A sheet-metal box on the side of a machine covers the place where hoses enter a drag chain. Its back end is open; close it.

Measure outwards from the machine's skin and upwards from the floor of the chain's tray. The box's outer wall has its inner face at 218 mm and its roof at 318 mm, both in 2 mm sheet with an inside bend radius of 2 mm. The chain leaves through this end, lying in the tray. It is 130 mm wide, from 78 to 208 mm, and 60 mm high, and moves a little. A hose cover butts against the outside of this end. It is 60 mm deep from the skin and 80 mm high, in 2 mm sheet, centred at 160 mm, and its hoses must pass. There is no load beyond a knock. 150 a year.

This is a flat plate with two things passing it. I use 2 mm DC01, like the box, laser-cut and welded inside its end.

- **Outline:** 218 mm wide, and from 68 to 318 mm high. It touches the outer wall and the roof, and its outer corners are cut off by 2 mm so that the upper one clears the bend.
- **Chain:** the plate ends 8 mm above it. The gap over the links stays small, but they do not rub. Between skin and chain the end stays open, 78 mm wide and 68 mm high, so this plate alone does not close it. A tongue on it would catch on the chain when the box is pushed on from the side. The tray must get a plate of its own there: 2 mm thick, welded upright on its floor, from 6 to 70 mm and 60 mm high. That leaves 8 mm beside the chain and 8 mm under this plate.
- **Hoses:** a notch from the skin side, 58 mm deep and 76 mm high, matches the inside of the hose cover. The cover's edge butts against solid plate all round it, and the hoses meet no step.

An open notch, rather than a window, lets the box be pushed on from the side over hoses already laid.

CAD program (FreeCAD, mm):

```python
"""Feed cover back. The chain passes under it.

y is measured from the skin, z from the shop floor; the floor of the chain's tray is at z = 230.
"""

import FreeCAD as App
import Part
from FreeCAD import Vector

SHEET = 2


def both(size, middle=0):
    return middle - size, middle + size


BED_HALF = 1100
SKIN_Y = BED_HALF + SHEET
HOSE_Z = 390
HOSE_COVER = (1240, 60, 80)
FEED_Z = (218, 550)
BIG_CHAIN = (130, 60, 85)
Y_CHAIN_Z = 260
Y_TRAY_REACH = 1320
Y_TRAY_Z = Y_CHAIN_Z - BIG_CHAIN[1] / 2


def block(xs, ys, zs):
    low, high = zip(*map(sorted, (xs, ys, zs)))
    return Part.makeBox(*(b - a for a, b in zip(low, high)), Vector(*low))


end = block((0, SHEET), (0, Y_TRAY_REACH - SKIN_Y), (Y_TRAY_Z + BIG_CHAIN[1] + 8, FEED_Z[1] - SHEET))
corners = [
    e for e in end.Edges
    if abs(e.CenterOfMass.y - (Y_TRAY_REACH - SKIN_Y)) < 1e-4 and abs(e.Length - SHEET) < 1e-4
]
end = end.makeChamfer(SHEET, corners)
end = end.cut(block((0, SHEET), (0, HOSE_COVER[1] - SHEET), both(HOSE_COVER[2] / 2 - SHEET, HOSE_Z)))

result = end
Part.show(result)
```
